Your part connects a cylinder's hollow rod to the plate that carries the tooling. The datum is the rod's top face.

Below it the rod is 25 mm across, with an M20 x 1.5 thread 19.5 mm deep. A ball screw's tip comes within 17 mm of the datum if the cylinder overruns. The plate's underside lies 9 mm above the datum. It has a 17 mm hole through a floor 8 mm thick, and above that a recess for a thin M16 x 1.5 nut, 8 mm high. Nothing may stand above the plate's top, 25 mm over its underside.

A 25 mm bush and a wiper slide down over your part at assembly. It is tightened into the rod with 60 N m, and must be held by a spanner while the nut is tightened. Load is 4 kN both ways, in dusty air with oil mist. 600 a year.

The part is a collar with a thread on each side, turned from C45 and zinc-plated. The collar fills the 9 mm between rod and plate. It is 24.5 mm across, so the 25 mm bush passes over it, and two flats 22 mm apart take the spanner.

The M20 plug is 16 mm long and stays 1 mm clear of the screw's tip even in an overrun. The M16 stud is 22 mm long. Floor and nut use 16 of that, and the stud ends 3 mm below the plate's top.

Both threads have a relief 2.5 mm wide beside the collar, so the collar's faces seat fully. The stud's relief is the weakest section, 13.7 mm across: 4,000 N / 147 mm² = 27 MPa. The thread ends have 1.5 mm chamfers to start them easily.

The model, in OpenSCAD:

```openscad
// Rod end.

$fn = 96;

OVERTRAVEL = 2;  // from each end of the stroke to its bumper
RELIEF = 2.5;
RELIEF_DEPTH = 1.15;
BOX_H = 36;
BARREL_L = 224;
BLOCK_H = 15;
BLOCK_TOP_SPIGOT = 3.5;
CLAMP_GAP = 0.5;  // the ball screw's two bearings stand this far proud of their seat, so that their retainer clamps them
RETAINER_T = 5;
NUT_FLANGE_T = 10;
REAR_BUMPER = [42, 22, 6];
STRIKER_T = 5;
PISTON_SEAT = 40.5;
ROD_L = 171;
PLUG_D = 20;
PLUG_L = 16;
COLLAR_D = 24.5;
COLLAR_FLATS = 22;
STUD_D = 16;  // M16 x 1.5 rod thread
STUD_L = 22;
STUD_CHAMFER = 1.5;
GUIDE_T = 12;
TOOL_GAP = 16.5;
Z_BARREL = BOX_H + BLOCK_H;
Z_GUIDE = Z_BARREL + BARREL_L;
Z_GUIDE_TOP = Z_GUIDE + GUIDE_T;
Z_TOOL = Z_GUIDE_TOP + TOOL_GAP;
Z_RETAINER = Z_BARREL + BLOCK_TOP_SPIGOT + CLAMP_GAP;
Z_STRIKER = Z_RETAINER + RETAINER_T + REAR_BUMPER[2] + OVERTRAVEL;
Z_NUT = Z_STRIKER + STRIKER_T;
Z_PISTON = Z_NUT + NUT_FLANGE_T;
Z_ROD = Z_PISTON + PISTON_SEAT;
COLLAR_L = Z_TOOL - Z_ROD - ROD_L;
eps = 0.01;

module collar() {
    linear_extrude(COLLAR_L)
        intersection() {
            circle(d = COLLAR_D);
            square([COLLAR_D + 2 * eps, COLLAR_FLATS], center = true);  // spanner flats
        }
}

// Relieved at its root, chamfered at its tip; the root sinks eps into the collar
module spigot(d, length) {
    rotate_extrude()
        polygon([
            [0, -eps],
            [d / 2 - RELIEF_DEPTH, -eps],
            [d / 2 - RELIEF_DEPTH, RELIEF],
            [d / 2, RELIEF],
            [d / 2, length - STUD_CHAMFER],
            [d / 2 - STUD_CHAMFER, length],
            [0, length]
        ]);
}

union() {
    collar();
    translate([0, 0, COLLAR_L]) spigot(STUD_D, STUD_L);
    rotate([180, 0, 0]) spigot(PLUG_D, PLUG_L);
}
```
